We need the member that ties a drone's two side beams together and closes the inner end of an equipment bay. Datum: the middle of its flat face toward the load bay; x runs into the equipment bay, y across, z up.

The side beams are 50 mm high, with inner faces 290 mm apart. Two M5 screws come through each at x 6, z ±16.5 and reach 7 mm past it. They also hold the landing legs: at each of these joints, a hard landing twists the side beam with 29 N m.

A tray lies on top and a belly cover hangs below, both held by M4 screws at x 15, y ±110. Seals press on the top from x 3 to 8 and on the underside from x 22 to 27. Rubber pads are glued to the flat face. Stay within 35 mm of that face. It gets wet with fertiliser and spray. 1,000 a year.

The beam must take screws from its ends, from above and from below, and back two seals that don't lie over each other. An extruded channel in 6061-T6 does all of this with one section, so that only sawing, drilling and tapping remain.

The web is 3 mm thick and the flanges 4 mm. The top flange is 20 mm wide. The lower one runs on to 28 mm, because its seal ends at 27. Both have tapped M4 holes, and 4 mm gives nearly six turns of thread.

For the end screws, two round ports of 10 mm run along the web, each with a 4.2 mm hole ready for an M5 tap. They stand 33 mm apart, so 29 N m pulls on them with 29 / 0.033 = 880 N, little for 7 mm of M5 thread. A plain box would need nuts or welded ends there. A round port alone would shut off a tiny hollow, 0.8 by 0.5 mm, in the corner between web and flange, and no die can form that. Both corners are therefore solid. The web's back stays flat for the pads. It is anodised.

CAD program (FreeCAD, mm):

```python
"""Cross beam."""

import math
import FreeCAD as App
import Part
from FreeCAD import Vector

PITCH = {3: 0.5, 4: 0.7, 5: 0.8, 6: 1.0}
BOTH = (1, -1)
FRAME_Y = 165
BEAM_W, BEAM_H = 20, 50
CROSS_X, CROSS_W, CROSS_SILL, CROSS_WEB, CROSS_FLANGE, PORT_D = 196, 20, 28, 3, 4, 10
LEG_BOLT_XS, LEG_BOLT_Z = (177, 202), 16.5
CROSS_SCREW = (211, 110)


def corners(x, y):
    return [(a * x, b * y) for a in BOTH for b in BOTH]


CROSS_END, PORT_X = FRAME_Y - BEAM_W, LEG_BOLT_XS[1] - CROSS_X


def cross_beam_section():
    """A channel with two screw ports; its lower flange reaches over the belly's rim."""
    y, top = -CROSS_END, BEAM_H / 2
    inner = top - CROSS_FLANGE
    r = PORT_D / 2
    # where the round of a port meets the flange and the web
    port_x = PORT_X + math.sqrt(r**2 - (inner - LEG_BOLT_Z)**2)
    port_z = LEG_BOLT_Z - math.sqrt(r**2 - (PORT_X - CROSS_WEB)**2)

    # fills the corner, where the port would shut off a hollow too small for a die
    lower_port = Part.Arc(Vector(port_x, y, -inner),
                          Vector(PORT_X + r, y, -LEG_BOLT_Z),
                          Vector(CROSS_WEB, y, -port_z)).toShape()
    upper_port = Part.Arc(Vector(CROSS_WEB, y, port_z),
                          Vector(PORT_X + r, y, LEG_BOLT_Z),
                          Vector(port_x, y, inner)).toShape()
    web = Part.makePolygon([Vector(CROSS_WEB, y, -port_z), Vector(CROSS_WEB, y, port_z)])
    outside = Part.makePolygon([Vector(x, y, z) for x, z in [
        (port_x, inner), (CROSS_W, inner), (CROSS_W, top), (0, top),
        (0, -top), (CROSS_SILL, -top), (CROSS_SILL, -inner), (port_x, -inner)]])
    edges = [lower_port, *web.Edges, upper_port, *outside.Edges]
    return Part.Face(Part.Wire(edges))


part = cross_beam_section().extrude(Vector(0, 2 * CROSS_END, 0))

# screw ports, all along the beam
for s in BOTH:
    part = part.cut(Part.makeCylinder((5 - PITCH[5]) / 2, 2 * CROSS_END,
                                      Vector(PORT_X, -CROSS_END, s * LEG_BOLT_Z), Vector(0, 1, 0)))

# M5 threads in the ends of the ports
for y, z in corners(CROSS_END, LEG_BOLT_Z):
    part = part.cut(Part.makeCylinder(5 / 2, 14, Vector(PORT_X, y, z), Vector(0, -y / CROSS_END, 0)))

# M4 threads through both flanges
for s in BOTH:
    part = part.cut(Part.makeCylinder(4 / 2, BEAM_H + 2,
                                      Vector(CROSS_SCREW[0] - CROSS_X, s * CROSS_SCREW[1], -BEAM_H / 2 - 1)))

result = part
Part.show(result)
```
